Two upright frames, one on each side of the mower, protect the engine if the machine rolls over. We build 300 a year.

Height is measured from the side ledge on which a frame stands. Each frame has two feet, 496 mm apart along the machine, each held by one M10 screw from below. Two cross tubes, 30 mm in diameter, join the frames at the top, 135 mm ahead of and behind the middle. The engine tilts with the cutting head, and its highest point then reaches 385 mm; the cross tubes must pass over it. The machine's height limit allows 557 mm.

Lying on its back, the 338 kg machine rests on both frames: 830 N at each cross tube. The frames also get knocked by branches. Outdoor use.

A frame with two feet and a flat top can be one bent tube, with no joints at the corners where branches strike. I use 30 × 2 mm S235, which is easily bent and welded and matches the cross tubes.

The top's centreline is at 425 mm. Cross tubes at that height have their undersides at 410, which leaves 25 mm over the tilted engine. The frame's top is at 440 mm, well under the limit.

The legs stand upright to 167 mm, then lean in by 8.5 degrees. All four bends share one centreline radius of 70 mm, so one former does them all.

With the machine on its back, each cross tube loads the top 74 mm from a corner: 830 × 74 = 61 N m, or 53 MPa. That covers lying still, not the blow of a roll. The open ends leave a 26 mm bore for threaded plugs.

The model, in build123d:

```python
"""Hoop."""

import math
from build123d import *

HOOP_D = 30
HOOP_HALF = 248
HOOP_KINK = 167
HOOP_TOP = 425
HOOP_LEAN = 8.5
HOOP_R = 70
TUBE_WALL = 2


def bent_tube(points, d, r):
    with BuildPart() as tube:
        with BuildLine() as path:
            FilletPolyline(*points, radius=r)
        with BuildSketch(Plane(points[0], z_dir=Vector(points[1]) - Vector(points[0]))):
            Circle(d / 2)
            Circle(d / 2 - TUBE_WALL, mode=Mode.SUBTRACT)
        sweep(path=path.line)
    return tube.part


HOOP_CORNER = HOOP_HALF - (HOOP_TOP - HOOP_KINK) * math.tan(math.radians(HOOP_LEAN))
HOOP_PATH = [(-HOOP_HALF, 0, 0), (-HOOP_HALF, 0, HOOP_KINK), (-HOOP_CORNER, 0, HOOP_TOP), (HOOP_CORNER, 0, HOOP_TOP), (HOOP_HALF, 0, HOOP_KINK), (HOOP_HALF, 0, 0)]


def make_hoop():
    return bent_tube(HOOP_PATH, HOOP_D, HOOP_R)


result = make_hoop(*())
```
